- Holds a pool robot's floating cable so that a tug never reaches the plug behind it. Owners draw the machine to the pool's edge by this cable; allow 50 N.
- Datum: cable axis, at the middle of the clamping place.
- Cable: 8 mm, soft jacket, four cores that must not be crushed.
- Below it is a fixed saddle. Its flat seat lies 6 mm under the axis, and two cross ribs, 5 mm before and behind the middle, press 0.7 mm into the jacket.
- Two 3.5 mm screws come from above, 10 mm either side of the axis.
- The owner may undo it to change the cable.
- Constantly wet, chlorine or salt.
- One per machine, 30,000 a year.

Squeezing hard enough to hold 50 N by friction alone could crush the cores, so the clamp also kinks the cable. It has three ribs at 5 mm pitch. The outer two face the saddle's ribs and bite 0.7 mm. The middle one presses 1.4 mm deep into the gap between them. The holding force is to be tested.

Two round legs, 10.5 mm long, stop on the saddle's seat. The bite is therefore set by the moulding and not by how hard someone turns the screws.

The plate is 30 × 13 mm and 3 mm thick. Glass-filled PBT keeps it stiff under constant screw load and takes up little water. Ribs, legs and holes all point the same way, so a plain two-part injection mould makes it. The outer ribs are 11 mm long, but the middle one, which lies between the legs, is only 9.8 mm. At 11 mm it would leave the mould a steel fin only 0.4 mm thick and 3.5 mm high beside each leg, too frail for glass-filled plastic; at 9.8 mm the steel there is 1 mm thick. Each rib has a round notch of the cable's own 8 mm diameter, which spreads the pressure over the jacket.

CAD program (FreeCAD, mm):

```python
"""Cable clamp, drawn where it sits in the machine: z is up, the cable runs along y, and the middle of the clamping place on its axis is at (84, 129, 235).
Its legs stop on the saddle's seat when its three ribs have squeezed the cable and kinked it between the two of the saddle."""

import FreeCAD as App
import Part
from FreeCAD import Vector
from math import cos, radians, sin, tan

THIN = 3  # the clamp's plate, and the saddle's wall under its seat
DRAFT = 0.6
SIDES = (1, -1)
CLEAR = 3.9
BOSS = 7.6
GROMMET_X = 84
CABLE_D = 8
SOCKET_X = GROMMET_X
CABLE_Z = 235
CLAMP_Y, CLAMP_REACH, CLAMP_W, CLAMP_POST_Z, CLAMP_RIB_PITCH, CLAMP_BITE = 129, 10, 13, 226, 5, 0.7  # the outer ribs and the saddle's bite this deep into the cable's jacket, the middle rib twice as deep
CLAMP_SCREWS = tuple((SOCKET_X + s * CLAMP_REACH, CLAMP_Y) for s in SIDES)
CLAMP_SEAT_Z, CLAMP_TOP_Z = CLAMP_POST_Z + THIN, CABLE_Z + CABLE_D / 2 + THIN + 0.5


def rect(x0, x1, y0, y1, z, r=0):
    """A closed rectangle at height z, with corners of radius r."""
    if not r:
        corners = [Vector(x0, y0, z), Vector(x1, y0, z), Vector(x1, y1, z), Vector(x0, y1, z)]
        return Part.makePolygon(corners + corners[:1])
    centres = ((x0 + r, y0 + r, 180), (x1 - r, y0 + r, 270), (x1 - r, y1 - r, 0), (x0 + r, y1 - r, 90))
    bends = [[Vector(x + r * cos(radians(a + t)), y + r * sin(radians(a + t)), z) for t in (0, 45, 90)] for x, y, a in centres]
    edges = []
    for bend, following in zip(bends, bends[1:] + bends[:1]):
        edges.append(Part.Arc(*bend).toShape())
        edges.append(Part.LineSegment(bend[-1], following[0]).toShape())
    return Part.Wire(edges)


def lean(length, draft=DRAFT):
    return abs(length) * tan(radians(draft))


def tapered(x0, x1, y0, y1, start, end, r=0):
    """A block with draft, which narrows from start to end."""
    inset = lean(end - start)
    foot = rect(x0, x1, y0, y1, start, r)
    tip = rect(x0 + inset, x1 - inset, y0 + inset, y1 - inset, end, r - inset if r else 0)
    return Part.makeLoft([foot, tip], True, True)


def rod(x, y, start, end, d):
    """A boss or hole along z, which narrows from start to end."""
    length = abs(end - start)
    return Part.makeCone(d / 2, d / 2 - lean(length), length, Vector(x, y, start), Vector(0, 0, end - start))


def clamp_rib(y, root, end, bite, reach):
    """A rib across the cable, that far to either side of its axis, with a round notch that presses into it."""
    rib = tapered(SOCKET_X - reach, SOCKET_X + reach, y - 1, y + 1, root, end)
    return rib.cut(Part.makeCylinder(CABLE_D / 2, 4, Vector(SOCKET_X, y - 2, CABLE_Z - bite), Vector(0, 1, 0)))


underside, half = CLAMP_TOP_Z - THIN, CLAMP_REACH + 5
plate = tapered(SOCKET_X - half, SOCKET_X + half, CLAMP_Y - CLAMP_W / 2, CLAMP_Y + CLAMP_W / 2, underside, CLAMP_TOP_Z, 3)
legs = [rod(x, y, underside, CLAMP_SEAT_Z, BOSS + 0.6) for x, y in CLAMP_SCREWS]
# the middle rib is shorter, so that the mould keeps 1 mm of steel between it and each leg
ribs = [clamp_rib(CLAMP_Y + k * CLAMP_RIB_PITCH, underside + 1, CABLE_Z + 1, CLAMP_BITE * (2 - abs(k)), 5.5 if k else 4.9) for k in (-1, 0, 1)]
clamp = plate.multiFuse(legs + ribs).removeSplitter()
for x, y in CLAMP_SCREWS:
    clamp = clamp.cut(rod(x, y, CLAMP_SEAT_Z, CLAMP_TOP_Z, CLEAR + 0.3))

result = clamp
Part.show(result)
```
